The swing arm of a robot's drive wheel rocks about 14 degrees in all on this pin, dry and for years. The pin passes through a fork that measures 50 mm over its outer faces; the two cheeks are 11.3 mm thick with 12 mm bores. Between them sit two PTFE-lined bushes of 12.03 mm bore, with their middles 15 mm apart. The arm twists the pin across its length with 30 Nm and adds a direct load of 240 N. It must stay in place lengthwise, yet come out for service without pressing. There is 35 mm free beyond one cheek and 20 mm beyond the other. Each robot has two, so 200 a year.

I start with bending. The cheeks' middles are 38.7 mm apart, so 30 Nm puts 775 N on each, and the direct load adds 120 N. That acts 11.9 mm from the nearest bush's middle and gives 10.6 Nm. On a 12 mm pin this is about 63 MPa, well under the 200 MPa or so at which 303 yields. The steel turns well and does not rust against the dry bushes.

The shank is 11.97 mm, so it slides through the cheeks by hand with 0.03 mm of play. It is longer than the room beside the fork, so this is done with the drive off the robot. An 18 x 3 mm head stops it on one side. On the other, a groove of 10 mm diameter begins 50.2 mm from the head and takes a 1.2 mm snap clip, which leaves the pin at least 0.2 mm of end play. The tail ends 5 mm beyond the fork with a chamfer that leads it into the bushes. Everything is turned from bar in one setting.

The model, in build123d:

```python
"""Pivot pin."""

from build123d import *

PIN_D = 12
PIN_PLAY = 0.03
CLIP_GROOVE_D, CLIP_T = 10, 1.2
CLEVIS_W = 50


def turned(profile, mode=Mode.ADD):
    """Revolves an outline of (diameter, z) about the z axis."""
    with BuildSketch(Plane.XZ) as half:
        Polygon(*((d / 2, z) for d, z in profile), align=None)
    revolve(half.sketch, Axis.Z, mode=mode)


PIN_GROOVE = (CLEVIS_W + 0.2, CLEVIS_W + 0.25 + CLIP_T)
PIN_L, PIN_HEAD = CLEVIS_W + 5, (18, 3)

d = PIN_D - PIN_PLAY
with BuildPart() as p:
    turned([(0, -PIN_HEAD[1]), (PIN_HEAD[0], -PIN_HEAD[1]), (PIN_HEAD[0], 0), (d, 0), (d, PIN_GROOVE[0]), (CLIP_GROOVE_D, PIN_GROOVE[0]),
            (CLIP_GROOVE_D, PIN_GROOVE[1]), (d, PIN_GROOVE[1]), (d, PIN_L - 1), (d - 2, PIN_L), (0, PIN_L)])

result = p.part
```
